Under each rear motor of a drone, green position lamps shine down through two windows, 2.4 x 4.4 mm, 9.2 mm either side of a landing leg; this part covers them and spreads the light all round. It sits against the underside of the leg's round flange, 26.4 mm across, from which all depths count. The leg passes through its middle, 8.8 mm along the line of the lamps by 8 mm across it, with corners rounded to 2.9 mm and tapering downward, inside a cone that shrinks from 21.5 mm across at the flange to 13.8 mm at a depth of 1.8 mm. Two screws with 4.2 mm heads, 8.8 mm from the axis and at right angles to the lamps, must stay reachable so that the leg comes off with this part on it. It meets grass, grit and sun, and 30,000 are needed a year.

Light has to get out and knocks must not crack it, so the lens is polycarbonate, injection moulded and parted at its rim. The grade must be UV-stabilised, since plain polycarbonate yellows and turns brittle in the sun, and light-diffusing, since a clear floor would pass the light almost straight down.

It is a shallow dish, 25.8 mm across and 3.2 mm deep, just inside the flange's edge. The floor is 1.1 mm thick and lies 0.3 mm below the cone, so only the rim touches the flange, where it is glued. A 45° bevel round the lower edge sheds grass. It does little to spread the light: the windows, 2.4 mm wide along the line of the lamps, end 10.4 mm from the axis and the bevel begins at 11.3 mm, so light straight down misses it and only slanting rays reach it. The spread comes from the diffusing grade.

The middle opening is 9.0 x 8.2 mm, 0.1 mm clear of the leg on each side at its widest. Since the leg tapers, the lens slides up from the foot and centres itself at the top. Two 4.5 mm holes pass the screw heads and the driver, so the leg can be removed without breaking the glue.

The part in FreeCAD (millimetres):

```python
"""Lamp lens. z = 0 is the top of the leg's flange, 1.6 above the underside from which the brief's depths count; z points up, and the lamps lie along x."""

import FreeCAD as App
import Part
from FreeCAD import Vector

POD_D = 27
POD_SCREW_Y = 8.8
LEG_FLANGE, LENS_H = 1.6, 3.2
REAR_LEG = dict(top=(8.8, 8), foot=(6, 5.6), out=0, bore=36)
HEAD_ROOM = 4.5


def turned(profile):
    """The profile (r, z) revolved about z."""
    points = [Vector(r, 0, z) for r, z in profile]
    face = Part.Face(Part.makePolygon(points + points[:1]))
    return face.revolve(Vector(0, 0, 0), Vector(0, 0, 1), 360)


top, low, r = -LEG_FLANGE, -LEG_FLANGE - LENS_H, POD_D / 2 - 0.6
width, depth = REAR_LEG["top"]
lens = turned([(0, low), (r - 1.6, low), (r - 0.2, low + 1.4), (r, top), (r - 1.2, top), (r - 1.4, low + 1.9), (r - 1.8, low + 1.1), (0, low + 1.1)])

opening = Part.makeBox(width + 0.2, depth + 0.2, LENS_H, Vector(-(width + 0.2) / 2, -(depth + 0.2) / 2, low))
opening = opening.makeFillet(0.36 * depth, [e for e in opening.Edges if e.BoundBox.ZLength > LENS_H / 2])
cuts = [opening]
for y in (POD_SCREW_Y, -POD_SCREW_Y):  # the leg comes off with its lens on
    cuts.append(Part.makeCylinder(HEAD_ROOM / 2, LENS_H, Vector(0, y, low)))
lens = lens.cut(cuts).removeSplitter()

result = lens
Part.show(result)
```
